We need the blade for a stepping pipe shear, 50,000 a year plus spares. It cuts plastic pipe to 42 mm in wet, gritty places and must keep its edge.

From its pivot, a bolt with a 7.92 mm shank in a slot 3.0 mm wide with 0.2 mm of total play:
- The pipe rests in a cradle of 22 mm radius, centred 46 mm forward and 14 mm down.
- A 3 mm drive pin moves on a 34.8 mm radius behind the pivot, from 50.4° up to 37.8° below horizontal, and pushes with up to 1,950 N.
- A catch with a round 3 mm nose holds the blade at 60.9° on the same radius, after each stroke but the last.
- A fixed stop screw with a 4.92 mm shank, 17.8 mm back and 2.7 mm down, must limit the swing to 67.5°.
- An opening spring with 0.5 mm wire hooks into the tail and pulls forward.

An edge that works wet, and teeth that take 1,950 N on a 3 mm pin, both call for hardened stainless; I choose 420 at about 54 HRC. On 2.8 mm of thickness the pin's bearing pressure is 1,950 / (3 × 2.8) = 232 MPa.

The pin sweeps 12.6°, so a pitch of 10.5° leaves about 2° for the catch to drop in. Seven seats serve six strokes, with the catch two seats behind the pin. The faces are hooked by 5°, so load draws pin and catch in; the sloped backs let them ride over when the handle opens.

A curved window 5.2 mm wide runs on the stop screw. It lies well inside the rack, so the tail stays solid behind the teeth. A 2 mm hole takes the spring.

The profile is blanked soft. Faces, bore and bevels are ground after hardening, which gives the 2.8 mm thickness and a clean edge. The main bevel is 8° included, to pass through thick pipe easily, and the hone is 30°, to last.

The model, in FreeCAD:

```python
"""Blade."""

from math import acos, asin, atan2, cos, degrees, radians, sin, tan

import FreeCAD as App
import Part
from FreeCAD import Vector


def polar(length, angle):
    return Vector(length * cos(radians(angle)), length * sin(radians(angle)), 0)


LEVER_PIVOT = Vector(-21, -55.5, 0)
CRANK = Vector(21, -3, 0)  # from the handle's pivot to that of the link that carries the drive pin
LINK_PIVOT = LEVER_PIVOT + CRANK
LINK_LENGTH, LINK_ANGLE = 46, 53.5
PAWL = LINK_PIVOT + polar(LINK_LENGTH, LINK_ANGLE)
BOLT_BORE = 8
STOP_BORE = 5
PLAY = 0.08
BLADE_T = 2.8
BLADE_SHUT = -12.5
BLADE_OPEN = 55
WINDOW_R, WINDOW_END, WINDOW_WIDTH = 18, 46, 5.2  # the blade's window runs on the stop screw and limits the swing
WINDOW_SLACK = degrees((WINDOW_WIDTH - STOP_BORE + PLAY) / 2 / WINDOW_R)
CORNER_R = 1
SEAT_R = 1.55
TOOTH_R = 0.6
TOOTH_PITCH = 10.5
TOOTH_HOOK = 5
TOOTH_BACK = 36
PIN_SEAT = 5
CATCH_SEAT = 7
PAWL_ANGLE = degrees(asin(PAWL.y / PAWL.Length))
SEATS = [PAWL_ANGLE + (PIN_SEAT - n) * TOOTH_PITCH for n in range(1, CATCH_SEAT + 1)]


def wedge(centre, radius, first, second):
    """The corner whose flanks run off at two angles, and whose rounding has that centre."""
    return centre - polar(radius / sin(radians(abs(first - second)) / 2), (first + second) / 2), radius


def crossing(a, a_angle, b, b_angle):
    """The point where the lines through a and b, at their angles, meet."""
    along, across = polar(1, a_angle), polar(1, b_angle)
    return a + along * ((b - a).cross(across).z / along.cross(across).z)


FACES, BACKS = [a - TOOTH_HOOK for a in SEATS], [a - 90 + TOOTH_BACK for a in SEATS]
GULLETS = [wedge(polar(PAWL.Length, a), SEAT_R, face, back) for a, face, back in zip(SEATS, FACES, BACKS)]
TIPS = [(crossing(a, back, b, face), TOOTH_R) for (a, _), (b, _), back, face in zip(GULLETS, GULLETS[1:], BACKS, FACES[1:])]
RACK = [corner for tooth in zip(GULLETS, TIPS) for corner in tooth]
EDGE_ANGLE, EDGE_OFFSET, EDGE_TIP, EDGE_HEEL = 9.5, 21, 69, 12
BEVELS = [(0.25, 4), (0.08, 7), (0, 15)]
EDGE = [polar(-u, EDGE_ANGLE) + polar(-EDGE_OFFSET, EDGE_ANGLE + 90) for u in (EDGE_HEEL, EDGE_TIP)]
HOOK_HOLE, HOOK_HOLE_D = polar(28, -66), 2
BLADE = [(EDGE[1], 1.5), (Vector(-69.5, -25, 0), 8), (Vector(-68.5, -10, 0), 20), (Vector(8.5, 25.1, 0), 14),
         (Vector(24, 18.7, 0), 50), (Vector(38.5, 8, 0), 3),
         (GULLETS[0][0] + polar(8, FACES[0]), 1), *RACK, (GULLETS[-1][0] - polar(0.3, FACES[-1]), 1),
         wedge(HOOK_HOLE, 3, 25, 85), (Vector(9, -19.5, 0), 2), (Vector(-4, -18.5, 0), 3), (EDGE[0], 1.5)]
SCALLOP, SCALLOP_R = Vector(20.2, 8.3, 0), 4.2  # in the window's outer wall
BOTTOM = Vector(0, 0, -BLADE_T / 2)


def plate(edges):
    face = Part.Face(Part.Wire(edges))
    return face.translated(BOTTOM).extrude(Vector(0, 0, BLADE_T))


def rounded(corners):
    points = [p for p, _ in corners]
    arcs = []
    for i, (p, radius) in enumerate(corners):
        back = (points[i - 1] - p).normalize()
        ahead = (points[(i + 1) % len(points)] - p).normalize()
        half = back.getAngle(ahead) / 2
        start = p + back * (radius / tan(half))
        middle = p + (back + ahead).normalize() * (radius / sin(half) - radius)
        end = p + ahead * (radius / tan(half))
        arcs.append((start, middle, end))
    edges = []
    for i, (start, middle, end) in enumerate(arcs):
        following = arcs[(i + 1) % len(arcs)][0]
        edges.append(Part.Arc(start, middle, end).toShape())
        edges.append(Part.LineSegment(end, following).toShape())
    return edges


def blade_window():
    first, last = WINDOW_END + BLADE_SHUT - BLADE_OPEN + 2 * WINDOW_SLACK, WINDOW_END
    inner, outer = WINDOW_R - WINDOW_WIDTH / 2, WINDOW_R + WINDOW_WIDTH / 2

    # the roundings where the scallop breaks through the outer wall
    reach, angle = SCALLOP.Length, degrees(atan2(SCALLOP.y, SCALLOP.x))
    r, s = outer + CORNER_R, SCALLOP_R + CORNER_R
    spread = degrees(acos((r**2 + reach**2 - s**2) / (2 * r * reach)))
    low, high = angle - spread, angle + spread

    def rounding(at):
        centre = polar(r, at)
        on_wall = polar(outer, at)
        on_scallop = SCALLOP + (centre - SCALLOP) * (SCALLOP_R / s)
        middle = centre + (on_wall + on_scallop - centre * 2).normalize() * CORNER_R
        return on_wall, middle, on_scallop

    wall_1, middle_1, scallop_1 = rounding(low)
    wall_2, middle_2, scallop_2 = rounding(high)
    start = polar(inner, last)
    arcs = [
        (start, polar(inner, (first + last) / 2), polar(inner, first)),
        (polar(inner, first), polar(WINDOW_R, first) + polar(WINDOW_WIDTH / 2, first - 90), polar(outer, first)),
        (polar(outer, first), polar(outer, (first + low) / 2), wall_1),
        (wall_1, middle_1, scallop_1),
        (scallop_1, SCALLOP + polar(SCALLOP_R, angle), scallop_2),
        (scallop_2, middle_2, wall_2),
        (wall_2, polar(outer, (high + last) / 2), polar(outer, last)),
        (polar(outer, last), polar(WINDOW_R, last) + polar(WINDOW_WIDTH / 2, last + 90), start),
    ]
    return [Part.Arc(*arc).toShape() for arc in arcs]


bolt_hole = Part.makeCylinder(BOLT_BORE / 2, BLADE_T, BOTTOM)
hook_hole = Part.makeCylinder(HOOK_HOLE_D / 2, BLADE_T, HOOK_HOLE + BOTTOM)
blade = plate(rounded(BLADE)).cut(plate(blade_window())).cut(bolt_hole).cut(hook_hole)

for land, angle in BEVELS:
    profile = [(0, land), ((BLADE_T - land) / tan(radians(angle)), BLADE_T), (0, BLADE_T), (0, land)]
    points = [EDGE[0] + polar(x, EDGE_ANGLE + 90) + Vector(0, 0, z) for x, z in profile]
    bevel = Part.Face(Part.makePolygon(points)).extrude(polar(-EDGE_TIP, EDGE_ANGLE))
    blade = blade.cut(bevel).cut(bevel.mirror(Vector(0, 0, 0), Vector(0, 0, 1)))

result = blade.removeSplitter()
Part.show(result)
```
